The bar holder of a harvester saw swings on two thin ball bearings, 115 mm outside, which lie flush with its outer face, and this piece keeps their outer rings in; the rings' inner edge is at 102 mm, and everything inside that must stay free. The holder's end is round with a radius of 82 mm, and on a 71 mm radius it has three M8 threads at 0° and ±90°, whose screws also hold a chain guard on top, and one M6 thread at 180° under the saw bar, where 12 mm of height is free and a pad begins 84 mm from the centre. Shocks push the holder against the rings with about 1 kN among oil and sawdust; 80 are needed a year.

A flat ring does this job: S355, laser cut, tumbled and zinc plated. The 109 mm hole laps the 115 mm outer rings by 3 mm all round and stays 3.5 mm clear of the moving parts inside 102 mm. The outside follows the holder's 82 mm radius, which also leaves 2 mm to the pad.

At 3 mm thick it is clamped under the guard by three screws, through 9 mm holes. The guard can't reach under the bar, so the ring has its own M6 screw there, through a 6.6 mm hole. Ring and hexagon head together stand 7 mm high, within the 12 mm that are free. The 1 kN is spread round the whole edge, so strength doesn't set the thickness.

CAD program (CadQuery, mm):

```python
"""Bearing retainer."""

import math
import cadquery as cq


def sin(degrees): return math.sin(math.radians(degrees))


def cos(degrees): return math.cos(math.radians(degrees))


def ring(radius, count, first=0, centre=(0, 0)): return [(centre[0] + radius * cos(first + 360 * k / count), centre[1] + radius * sin(first + 360 * k / count)) for k in range(count)]


CLEAR = {3: 3.4, 4: 4.5, 5: 5.5, 6: 6.6, 8: 9, 10: 11, 12: 13.5, 16: 17.5}
HOLDER_LIP = (107, 4)
HOLDER_R = 82
RETAINER_T = 3
*CATCHER_SCREWS, RETAINER_SCREW = ring(71, 4, -90)  # the last lies under the bar


result = (
    cq.Workplane("XY")
    .circle(HOLDER_R)
    .circle((HOLDER_LIP[0] + 2) / 2)
    .pushPoints(CATCHER_SCREWS)
    .circle(CLEAR[8] / 2)
    .pushPoints([RETAINER_SCREW])
    .circle(CLEAR[6] / 2)
    .extrude(RETAINER_T)
)
```
